Across each end of a welding carriage a slotted bar, 16 mm high and 12 mm thick, slides in and out by hand to set a guide roller, and this part guides it and keeps it level while its roller reaches up to 220 mm past the chassis. The chassis is 110 mm wide and has a groove 21.1 mm high and 3 mm deep for it; from mid-width, M6 threads at −47 and +40 mm take an eye screw with an 8 mm collar and the screw that locks the bar through its slot, and M3 threads stand at 14 and 27 mm. The roller can push with 240 N along the bar, spatter and grinding dust are everywhere, and we need 800 a year.

A shallow U does both jobs: its floor carries the bar and its lips stop the bar from tilting. The floor is 3 mm thick and fills the chassis groove, so the groove, not the screws, holds the rail level. The lips stand 3 mm high and 16.2 mm apart, which leaves the bar 0.2 mm of play.

Two M3 screws hold the rail. Their heads are countersunk in the floor, because the bar slides over them. The eye and the locking screw pass through 6.6 mm holes into the chassis, so their pull does not load the rail's own screws.

At 108 mm long, 800 pieces come to 86 m of section a year, too little to repay an extrusion die. The rail is milled from flat 6061-T6 bar and anodised, which gives the bar a hard face to slide on.

CAD program (OpenSCAD, mm):

```openscad
// Rail. The arm's inner face slides on z = 0.

$fn = 96;
eps = 0.01;

CLEAR = [[3, 3.4], [4, 4.5], [5, 5.5], [6, 6.6], [10, 10.5]];
SUNK_HEAD = 2.24;  // ISO 10642 head, in thread diameters
ARM_H = 16;
RAIL_L = 108;
RAIL_H = 21;
RAIL_BACK = 3;
RAIL_LIP = 3;
RAIL_SCREWS = [14, 27];
EYE_X = -47;
WING_X = 40;

module hole(d, depth, lead = 0) {
    translate([0, 0, -depth - eps])
        cylinder(d = d, h = depth + 2 * eps);
    if (lead > 0)
        translate([0, 0, -lead])
            cylinder(r1 = d / 2, r2 = d / 2 + lead + eps, h = lead + eps);
}

module countersunk(d, depth) {
    clear = lookup(d, CLEAR);
    hole(clear, depth, (SUNK_HEAD * d - clear) / 2);
}

module rail() {
    difference() {
        translate([-RAIL_L / 2, -RAIL_H / 2, -RAIL_BACK])
            cube([RAIL_L, RAIL_H, RAIL_BACK + RAIL_LIP]);
        translate([-RAIL_L / 2 - eps, -(ARM_H + 0.2) / 2, 0])
            cube([RAIL_L + 2 * eps, ARM_H + 0.2, RAIL_LIP + eps]);
        for (x = [EYE_X, WING_X])
            translate([x, 0, 0])
                hole(lookup(6, CLEAR), RAIL_BACK);
        for (x = RAIL_SCREWS)
            translate([x, 0, 0])
                countersunk(3, RAIL_BACK);
    }
}

rail();
```
